The jaw side of a small gripper has an open centre where the drive runs; something has to close it against chips and fingers. The housing offers a round recess, 22.8 mm across and 1.4 deep, with three M2 threads, 3.2 deep, on a 16 mm circle at 120°. M2 countersunk screws, 4 long, are in stock.

Measured inward from the housing face, the jaws slide past at 1.6 mm and the drive comes down to 1.8 mm, so nothing may stand deeper than the recess floor. Outside, the closed jaws' tabs begin at radius 12. With the jaws open, their inner ends, which are square across, 6.9 mm wide and broken by 0.3 mm at the corners, retreat to 10.7 mm from the axis and must still be covered.

It carries no load but is in full view, in dry halls with some hand contact. 600 a year.

But for six pinholes beside the open jaws, a flat disc does this job, laser-cut from stainless 304 and polished, so it needs no coating against hand contact.

The diameter is 22.5 mm. That drops into the recess with 0.15 mm all round, stays 0.75 mm clear of the closed tabs and overlaps the open jaws' inner ends by 0.55 mm in the middle, but by only 0.1 mm near their sides. At each broken corner a pinhole up to 0.3 mm wide stays open, which stops fingers but not the finest chips; nor does the 0.2 mm gap under the jaws. So the open jaws' ends are not wholly covered, as they must be. A larger disc can't mend that, as the corners reach radius 11.5 and the recess ends at 11.4. The jaws must change: with their corners broken by only 0.1 mm, the pinholes shrink to 0.1 mm, half the gap under the jaws.

The sheet is 1.5 thick. A 90° countersink, 4 mm across over a 2.2 mm hole, takes 0.9 mm of that and leaves 0.6 mm under the screw head. The screws then reach 2.5 mm into their 3.2 mm threads. The disc stands 0.1 mm proud of the housing and its inner face lies on the recess floor, 0.2 mm from the passing jaws. The outer edge is rounded to 0.2 mm for the hand.

CAD program (CadQuery, mm):

```python
"""Cover. The countersunk face lies on z = COVER_T."""

from math import cos, radians, sin
import cadquery as cq

FINE_EDGE = 0.2
COVER_D = 22.5
COVER_T = 1.5
COVER_PCD = 16
COVER_ANGLES = (30, 150, 270)
COVER_HOLE_D = 2.2
COVER_SINK_D = 4


def polar(radius, angle):
    return (radius * cos(radians(angle)), radius * sin(radians(angle)))


def circle_of(pcd, angles):
    return [polar(pcd / 2, angle) for angle in angles]


cover = (
    cq.Workplane("XY")
    .circle(COVER_D / 2)
    .extrude(COVER_T)
    .faces(">Z")
    .edges()
    .fillet(FINE_EDGE)
    .faces(">Z")
    .workplane(origin=(0, 0, COVER_T))
    .pushPoints(circle_of(COVER_PCD, COVER_ANGLES))
    .cskHole(COVER_HOLE_D, COVER_SINK_D, 90)
)

result = cover
```
